A mower's hollow front wheel is open on the side where its 8 mm steel rod enters, and this part closes it and helps to carry it. All distances are from the wheel's mid-plane toward the rod's side. The wheel's opening is 80 mm across and its edge lies at 20 mm. Inside, a washer 15.5 mm across is fixed on the rod from 4.15 to 5.45 mm and has to hold the wheel on. Three columns in the wheel end at 11 mm, on a 21 mm radius, with pilot holes 9 mm deep for 2.9 mm thread-forming screws. The rod starts to bend at 29 mm. Wheel loads are 40 N down and 25 N sideways, among wet grass; plan for 60,000 a year.

The fixed washer can only hold the wheel if something bears on its far side. So the cover's hub reaches in to 5.6 mm, 0.15 mm from the washer, and the screwed-up wheel is trapped on the rod. The same hub runs out to 27.5 mm and gives a second bearing of 22 mm, clear of the rod's bend.

PP is light, runs on steel at this low speed and resists water. The disc is a 2.2 mm skin, 79.4 mm across, which leaves 0.3 mm round its edge. Three hollows, 3.5 mm deep, stiffen it.

The screws sit in the hollows, on bosses that meet the wheel's columns at 11 mm. Their heads are sunk to 13 mm, so a 9.5 mm screw holds over 7.5 mm and nothing stands out to catch grass. A flat 0.5 mm deep on the edge takes the gate, so its scar can't foul the wheel's edge.

CAD program (build123d, mm):

```python
"""Caster cover."""

import math
from build123d import *

CASTER_R = 44
ROD_D = 8
CASTER_W, CASTER_COVER_R, CASTER_SCREW_R = 42, 39.7, 21
GATE_FLAT = 0.5  # a flat on the cover's edge keeps the gate's scar off the wheel


def tan(degrees):
    return math.tan(math.radians(degrees))


def polar(r, degrees):
    return r * math.cos(math.radians(degrees)), r * math.sin(math.radians(degrees))


def contour(corners, z=0, grow=0, least=0.3):
    """The closed wire through corners (x, y) or (x, y, radius), set outward by grow; no radius shrinks under the least."""
    spots = [Vector(c[0], c[1], z) for c in corners]
    hand = math.copysign(1, sum(a.X * b.Y - a.Y * b.X for a, b in zip(spots, spots[1:] + spots[:1])))
    turns = []
    for k, spot in enumerate(spots):
        into, out = (spot - spots[k - 1]).normalized(), (spots[(k + 1) % len(spots)] - spot).normalized()
        tip = spot + Vector(into.Y + out.Y, -into.X - out.X) * (hand * grow / (1 + into.dot(out)))
        r = corners[k][2] if len(corners[k]) > 2 else 0
        if r:
            r = max(r + grow * hand * math.copysign(1, into.cross(out).Z), least)
            half = math.acos(into.dot(out)) / 2
            turns.append([tip - into * (r * math.tan(half)), tip + (out - into).normalized() * (r / math.cos(half) - r),
                          tip + out * (r * math.tan(half))])
        else:
            turns.append([tip])
    edges = []
    for turn, after in zip(turns, turns[1:] + turns[:1]):
        edges += [Edge.make_three_point_arc(*turn)] if len(turn) == 3 else []
        edges += [Edge.make_line(turn[-1], after[0])] if (turn[-1] - after[0]).length > 1e-6 else []
    return Wire(edges)


def peg(x, y, z0, z1, d, draft=1.0, on=Plane.XY):
    """A boss or a core pin of diameter d at z0, narrowing toward z1."""
    base = Plane(on.from_local_coords((x, y, z0)), on.x_dir, on.z_dir * math.copysign(1, z1 - z0))
    return Solid.make_cone(d / 2, d / 2 - tan(draft) * abs(z1 - z0), abs(z1 - z0), base) if draft else Solid.make_cylinder(d / 2, abs(z1 - z0), base)


def lathed(profile, axis=Axis.Z):
    """A profile (r, z) or (r, z, radius) revolved about z."""
    return Solid.revolve(Face(Plane.XZ * contour(profile)), 360, axis)


def brick(x0, x1, y0, y1, z0, z1):
    return Solid.make_box(abs(x1 - x0), abs(y1 - y0), abs(z1 - z0), Plane((min(x0, x1), min(y0, y1), min(z0, z1))))


def turned(shapes, count, first=0):
    """Copies of the shapes at even steps about z."""
    return [s.rotate(Axis.Z, first + 360 * k / count) for k in range(count) for s in shapes]


def cut(*shapes):
    add(list(shapes), mode=Mode.SUBTRACT)


def caster_face(z, wall=0):
    """The three hollows between the spokes of a caster's side, which lies at z and looks up."""
    hollow = lathed([(16 - wall, z + 1), (18 - wall, z - 3.5 - wall), (30 + wall, z - 3.5 - wall), (33.5 + wall, z + 1)])
    spokes = turned([Solid.extrude(Face(Plane.YZ * contour([(-3 + wall / 2, z + 2 - wall), (3 - wall / 2, z + 2 - wall), (8 - wall / 2, z - 5 - wall),
            (-8 + wall / 2, z - 5 - wall)])), (40, 0, 0))], 3, 60)
    return hollow.cut(*spokes).solids()


def caster_side(z, r):
    """A side of the wheel as a 2.2 mm skin, with its hub."""
    skin = lathed([(0, z - 7), (r, z - 7), (r, z - 0.6), (CASTER_R - 6, z), (15, z), (14.5, z + 4), (10, z + 6.5), (0, z + 6.5)]).cut(*caster_face(z))
    return skin - lathed([(0, z - 9), (r + 1, z - 9), (r + 1, z - 2.2), (12.6, z - 2.2), (12.3, z + 2.6), (9.3, z + 4.3),
                          (0, z + 4.3)]).cut(*caster_face(z, 2.2))


half = CASTER_W / 2
spots = [polar(CASTER_SCREW_R, a) for a in (0, 120, 240)]
with BuildPart() as cover:
    add(caster_side(half, CASTER_COVER_R))
    cut(brick(CASTER_COVER_R - GATE_FLAT, CASTER_R, -10, 10, 0, CASTER_W))
    add([peg(0, 0, half + 5, 5.6, 13.4, 0.6), *[peg(x, y, half - 4.5, half - 10, 10.4, 1) for x, y in spots]])
    cut(peg(0, 0, half + 7, 5, ROD_D + 0.55, 0.5), *[peg(x, y, half, half - 8, 6.6) for x, y in spots],
        *[peg(x, y, half - 11, half - 7, 3.2, 0) for x, y in spots])

result = cover.part
```
